A robot's tool flange is turned by a ring gear on its hollow 54 mm sleeve, with 30.4 N·m rated and 60 at peak, in grease; one goes into each of 1,500 arms a year. Measured rearward from the clamp ring that the gear rests against, the mating pinion's teeth run from 0 to 17 mm and a fixed wall stands at 18; the pinion has module 1.25, 12 teeth, 20° pressure angle and a shift of +0.4, on an axis 46.2 mm away, 0.05 closer than standard. Six M4 screws with heads 2.2 mm high come from the rear on a 62 mm circle, two opposite 4 mm pins fixed in the flange lie on the same circle midway between screws, and the room is 84 mm across.

The standard centre distance of 46.25 makes 74 teeth in all, so the gear has 62. A shift of −0.4 balances the pinion's, and the tips are 79 mm across in the 84 mm room.

At 30.4 N·m the teeth carry 785 N, and the contact pressure is 475×√(785/(15×15)×1.19) ≈ 970 MPa. The steel is therefore 16MnCr5, hobbed, case-hardened and ground.

The gear is 15 wide. That leaves 3 mm before the wall: 2.2 for the screw heads and 0.8 of air. The 4.5 screw holes keep 3.4 mm of metal to the tooth roots and 1.75 to the bore.

If the screws' grip slips at peak torque, the pins take 60/0.031/2 = 970 N each. Hardening would shift their holes, so these are ground afterwards, from the finished bore, to 4.03: close enough to locate the gear, and loose enough for it to slide on.

The part in FreeCAD (millimetres):

```python
"""Flange gear. Its axis is X: it rests against the clamp ring at x = 64, and rearward is -X."""

import math
import FreeCAD as App
import Part
from FreeCAD import Vector


def polar(r, angle):
    return (r * math.cos(math.radians(angle)), r * math.sin(math.radians(angle)))


def ring(d, count, first=0):
    """A bolt circle."""
    return [polar(d / 2, first + 360 * k / count) for k in range(count)]


PIN_PLAY = 0.03  # a dowel is pressed into one piece, and slips into the other
CLEARANCE = {3: 3.4, 4: 4.5, 5: 5.5, 6: 6.6, 8: 9, 10: 11, 12: 13.5}

BACKLASH = 0.03
FLANGE_GEAR = (1.25, 62, -0.4, 49, 64)  # module, teeth, shift, start, end
SLEEVE_SEAL = (54, 59, 4)
FLANGE_GEAR_CIRCLE = 62
GEAR_PIN = (0, 4, 24)
GEAR_PIN_HOLES = ring(FLANGE_GEAR_CIRCLE, 2, 30)

module, teeth, shift, start, end = FLANGE_GEAR
tip = module * (teeth / 2 + 1 + shift)


def turned(profile):
    """Revolves a profile of corners (r, level) about the X axis."""
    points = [Vector(level, r, 0) for r, level in profile]
    half = Part.Face(Part.makePolygon(points + points[:1]))
    return half.revolve(Vector(0, 0, 0), Vector(1, 0, 0), 360)


def rods(d, points):
    return [Part.makeCylinder(d / 2, end - start, Vector(start, u, v), Vector(1, 0, 0)) for u, v in points]


def flank(r):
    """Half the angle, in degrees, that an involute tooth takes at radius r."""
    pressure = math.radians(20)
    angle = math.acos(min(1, module * teeth / 2 * math.cos(pressure) / r))
    thick = module * (math.pi / 2 + 2 * shift * math.tan(pressure)) - BACKLASH
    return math.degrees(thick / (module * teeth) + math.tan(pressure) - pressure - math.tan(angle) + angle)


def tooth_gaps():
    """The tooth gaps of a spur gear that lies along X; a tooth points along +Y."""
    root = tip - 2.25 * module
    foot = max(root + 0.25 * module, module * teeth / 2 * math.cos(math.radians(20)))
    middle, top = (foot + tip) / 2, tip + 0.1
    blend = math.degrees(0.2 * module / root)
    step, gaps = 360 / teeth, []
    for k in range(teeth):
        def point(r, side, more=0):
            return Vector(start, *polar(r, (k + 0.5) * step + side * (step / 2 - flank(r) - more)))

        edges = [
            Part.Arc(point(foot, -1), point(middle, -1), point(top, -1)).toShape(),
            Part.Arc(point(top, -1), point(top, 0), point(top, 1)).toShape(),
            Part.Arc(point(top, 1), point(middle, 1), point(foot, 1)).toShape(),
            Part.makeLine(point(foot, 1), point(root, 1, blend)),
            Part.makeLine(point(root, 1, blend), point(root, -1, blend)),
            Part.makeLine(point(root, -1, blend), point(foot, -1)),
        ]
        gaps.append(Part.Face(Part.Wire(edges)).extrude(Vector(end - start, 0, 0)))
    return gaps


# every corner chamfered
lead, bore = 0.3, SLEEVE_SEAL[0] / 2
FLANGE_GEAR_BLANK = [
    (tip - lead, start), (tip, start + lead),
    (tip, end - lead), (tip - lead, end),
    (bore + lead, end), (bore, end - lead),
    (bore, start + lead), (bore + lead, start),
]

gear = turned(FLANGE_GEAR_BLANK)
gear = gear.cut(tooth_gaps())
gear = gear.cut(rods(CLEARANCE[4], ring(FLANGE_GEAR_CIRCLE, 6)))
gear = gear.cut(rods(GEAR_PIN[1] + PIN_PLAY, GEAR_PIN_HOLES))

result = gear.removeSplitter()
Part.show(result)
```
